- The underside of a toy drone's left forearm. It ties three things together: the forearm's shell, the upper arm and a landing skid.
- Datum: the rotor's axis; x toward the fist, y outward, z up.
- Shell: rim at z = -2, about 23 mm to each side at the rotor and narrowing to the rear end at x = -50; from x = 27 forward it comes down lower, to z = -9 at x = 32. Its posts, 3.5 across, end at z = -1.1 in pegs 3.1 across and 0.9 long, at (4, ±17.3) and (-31, 7), with pilots for 1.7 mm screws.
- Upper arm: a beam 20 wide and 12 high, which comes in over the rear inner corner at 55 degrees from x toward y, and ends with its middle at (-45.5, -2.3); a tongue 3.5 wide goes on from that end, 4.3 to one side of its middle, along the line of the pilots. Flat underside at z = -6, pilots at (-41.5, -3.9) and (-37.4, 1.8).
- Skid: shoulder at z = -8.5; two pegs of 4.2 x 3.2 at (11.2, -12.7) and (21.0, 1.2), long sides in line, with hooks that catch 4.6 mm higher.
- A gear 18 across turns above, down to z = 0.6.
- Lift of 1 N at the rotor; a 1 m fall may bring 2.3 J onto this skid.
- 100,000 a year; mass counts.

All the forces of the limb meet here: lift from the shell, knocks from the skid, and both go on into the upper arm. A shallow tray does this with little material. It is polypropylene, 0.7 mm thick and 6.5 deep, moulded in a plain two-plate tool.

The floor lies at z = -8.5, where the skid's shoulder bears. Two walled sockets rise 4.5 mm, so the hooks snap over their tops. They are 0.04 mm wider than the pegs at the top and, with their draft, 0.13 mm at the floor.

Each screw head sinks into a well. Three wells reach up to the shell's posts and take their pegs, which locates the shell. Two end at z = -6 under the arm, so the arm is clamped directly against them.

Thin rims slip past each other in a crash, so six tabs stand 1.1 mm above the edge, just inside the shell. Three windows in the floor save mass.

CAD program (CadQuery, mm):

```python
"""Forearm frame left."""

import math
import cadquery as cq

WALL = 0.7  # polypropylene shells
DRAFT = 0.7
PLAY = 0.15
LEAD_IN = 0.3
SHOULDER_X, SHOULDER_Y = 51.5, 29
FRONT_ROTOR = (87.5, 90, 0)
FOREARM_ANGLE = 35
CLEARANCE = 1.9
WELL_D = 3.6
WELL_FLOOR = 1
SPIGOT_D, SPIGOT_L, SPIGOT_PLAY = 3.1, 0.9, 0.1  # a boss's tip, which locates it in the other shell's well
RIM_TAB = (1.1, 0.6, 1.3)  # high, lead-in, wide: it keeps a cover's rim from slipping inward
ARM_BLOCK = (20, 12)
ARM_REACH = (10, 33)
ARM_SCREWS = (34, 41)
ARM_X = 55.8
FOREARM = [(-52, -17, 5, 11), (-35, -22, 15.5, 14.5), (-18, -23.5, 21, 16.5), (0, -23.3, 23, 16.7), (17, -22.3, 22.8, 14.5), (35, -19.6, 20.4, 8.5)]
ELBOW = -50
FOREARM_RIM = -2
FRAME_FLOOR = -8.5
FOREARM_SCREWS = [(4, 17.3), (4, -17.3), (-31, 7)]
FOREARM_FRAME_WINDOWS = [[(-35, -16.5), (-3, -18), (-3, 17), (-17, 15.5), (-25, 10), (-27, 1.5), (-35, -1.5)],
                         [(2, -6), (14.5, -6), (15, 17.5), (10, 17.5), (8, 12), (2, 11)], [(18, -16), (25.5, -15.5), (25.5, -3.5), (18, -4.5)]]
FRONT_SKID = (104, 86)
SKID_PEGS = (0, 17)
SKID_PEG = (4.2, 3.2, 4.5)


def facets(low, high, bottom, top):
    """The faceted body between two polygons with parallel sides."""
    low = [cq.Vector(x, y, bottom) for x, y in low]
    high = [cq.Vector(x, y, top) for x, y in high]
    sides = zip(low, low[1:] + low[:1], high[1:] + high[:1], high)
    faces = [cq.Face.makeFromWires(cq.Wire.makePolygon(list(corners), close=True)) for corners in (low, high, *sides)]
    return cq.Solid.makeSolid(cq.Shell.makeShell(faces))


def inset(points, by):
    """A counterclockwise polygon with its sides moved inward, all alike or each by its own amount."""
    points = [cq.Vector(x, y, 0) for x, y in points]
    by = by if isinstance(by, list) else [by] * len(points)
    normals = [cq.Vector(0, 0, 1).cross(b - a).normalized() for a, b in zip(points, points[1:] + points[:1])]
    moved = []
    for k, p in enumerate(points):
        m, n, c = normals[k - 1], normals[k], normals[k - 1].dot(normals[k])
        moved.append(p + (m * (by[k - 1] - c * by[k]) + n * (by[k] - c * by[k - 1])) * (1 / (1 - c * c)))
    return [(p.x, p.y) for p in moved]


def prism(points, start, end, draft):
    """A polygon drawn from one level to another, narrowing by the draft."""
    ends = [(points, start), (inset(points, abs(end - start) * math.tan(math.radians(draft))), end)]
    return cq.Solid.makeLoft([cq.Wire.makePolygon([cq.Vector(x, y, z) for x, y in corners], close=True) for corners, z in ends], True)


def oblong(x0, x1, y0, y1):
    return [(x0, y0), (x1, y0), (x1, y1), (x0, y1)]


def around(at, x, y):
    return oblong(at[0] - x / 2, at[0] + x / 2, at[1] - y / 2, at[1] + y / 2)


def post(at, tip, root, d, draft=DRAFT):
    """A round boss or core pin, d across at its tip and wider toward its root."""
    high, base, way = abs(root - tip), cq.Vector(at[0], at[1], tip), cq.Vector(0, 0, math.copysign(1, root - tip))
    if not draft:
        return cq.Solid.makeCylinder(d / 2, high, base, way)
    return cq.Solid.makeCone(d / 2, d / 2 + high * math.tan(math.radians(draft)), high, base, way)


def well(at, top, bottom):
    """The outside of a sunk screw seat."""
    return post(at, top, bottom, WELL_D + 2 * WALL)


def well_hole(at, top, bottom):
    return [post(at, top - WELL_FLOOR, bottom - 1, WELL_D), post(at, top + 1, top - 2, CLEARANCE, 0)]


def lead_in(at, mouth, way, d):
    """The chamfer of a hole that goes up (1) or down (-1) from its mouth."""
    return post(at, mouth + way * LEAD_IN, mouth - way * 0.01, d, 45)


def spigot_seat(at, top, bottom):
    """The seat for a spigot and the hole for its screw."""
    d = SPIGOT_D + SPIGOT_PLAY
    return [post(at, top, bottom, CLEARANCE, 0), post(at, top - SPIGOT_L, top + 1, d, 0), lead_in(at, top, -1, d)]


def locating_hole(at, top, bottom):
    """A sunk screw seat that takes a spigot."""
    floor = top - SPIGOT_L - WELL_FLOOR
    return [post(at, floor, bottom - 1, WELL_D), *spigot_seat(at, top, floor - 1)]


def rim_tabs(sides, rim, wall=WALL, thick=WALL, deep=9):
    """A tab inside the middle of each side, which runs with the inside on its right: the ribs below the rim, and the tips above it."""
    high, lean, wide = RIM_TAB
    face = wall + PLAY
    rib = prism(oblong(0, face + wide, -thick / 2, thick / 2), rim, rim - deep, -DRAFT)
    tip = (cq.Workplane("XZ")
           .polyline([(face, rim), (face + lean, rim + high), (face + wide, rim + high), (face + wide, rim)]).close()
           .extrude(thick / 2, both=True).val())
    ribs, tips = [], []
    for (ax, ay), (bx, by) in sides:
        place = cq.Location(cq.Plane(origin=((ax + bx) / 2, (ay + by) / 2, 0), xDir=(by - ay, ax - bx, 0), normal=(0, 0, 1)))
        ribs.append(rib.moved(place))
        tips.append(tip.moved(place))
    return ribs, tips


FOREARM_PLACE = cq.Location(cq.Vector(*FRONT_ROTOR), cq.Vector(0, 0, 1), FOREARM_ANGLE)


def in_forearm(x, y):
    return (FOREARM_PLACE.inverse * cq.Location(cq.Vector(x, y, 0))).toTuple()[0][:2]


def arm_room(top, bottom, draft):
    """The upper arm's way into the forearm."""
    half = ARM_BLOCK[0] / 2 + PLAY
    return prism([in_forearm(x, y) for x, y in oblong(SHOULDER_X - half, SHOULDER_X + half, SHOULDER_Y + 10, SHOULDER_Y + ARM_REACH[1] + PLAY)], top,
                 bottom, -draft)


def skid_sockets(skid, place):
    """Walls and holes for a skid's two pegs."""
    wide, thick, high = SKID_PEG
    spots = [(skid[0], skid[1] + s) for s in SKID_PEGS]
    return ([prism(around(at, thick + 1.8, wide + 1.8), FRAME_FLOOR + high, FRAME_FLOOR + 0.3, -DRAFT).moved(place) for at in spots],
            [prism(around(at, thick + 0.03, wide + 0.03), FRAME_FLOOR + high + 0.5, FRAME_FLOOR - 1, -0.55).moved(place) for at in spots])


ARM_SEATS = [in_forearm(ARM_X, SHOULDER_Y + y) for y in ARM_SCREWS]


def make_forearm_frame_left():
    rim = [(ELBOW, -17.5), *((x, a + 0.3) for x, a, _, _ in FOREARM[1:-1]), (26.8, -21), (26.8, 21.5),
           *((x, b - 0.3) for x, _, b, _ in FOREARM[-2:0:-1]), (ELBOW, 6)]
    lean = [2.5] * 5 + [0.3] + [2.5] * 5 + [1]
    deep = FOREARM_RIM - FRAME_FLOOR

    def inside(z):
        """The inner faces of the leaning walls at this level."""
        return inset(rim, [s * (FOREARM_RIM - z) / deep + WALL * math.hypot(1, s / deep) for s in lean])

    walls, holes = skid_sockets(FRONT_SKID, FOREARM_PLACE.inverse)
    ribs, tabs = rim_tabs([(rim[k + 1], rim[k]) for k in (1, 2, 4, 6, 8, 9)], FOREARM_RIM)
    seat, top = -ARM_BLOCK[1] / 2, FOREARM_RIM + SPIGOT_L

    floor, mouth = FRAME_FLOOR + WALL, FOREARM_RIM + 1
    room = cq.Workplane(obj=facets(inside(floor), inside(mouth), floor, mouth))
    for piece in walls + ribs + [well(at, seat, FRAME_FLOOR) for at in ARM_SEATS]:
        room = room.cut(piece)

    frame = cq.Workplane(obj=facets(inset(rim, lean), rim, FRAME_FLOOR, FOREARM_RIM)).cut(room)
    for piece in tabs + [well(at, top, FRAME_FLOOR + 0.3) for at in FOREARM_SCREWS]:
        frame = frame.union(piece)
    for points in FOREARM_FRAME_WINDOWS:
        frame = frame.cut(cq.Workplane("XY", origin=(0, 0, FRAME_FLOOR - 1)).polyline(points).close().extrude(2.2))
    for at in FOREARM_SCREWS:
        holes += locating_hole(at, top, FRAME_FLOOR)
    for at in ARM_SEATS:
        holes += well_hole(at, seat, FRAME_FLOOR)
    for hole in holes:
        frame = frame.cut(hole)
    return frame.cut(arm_room(seat, 0, DRAFT))


result = make_forearm_frame_left()
```
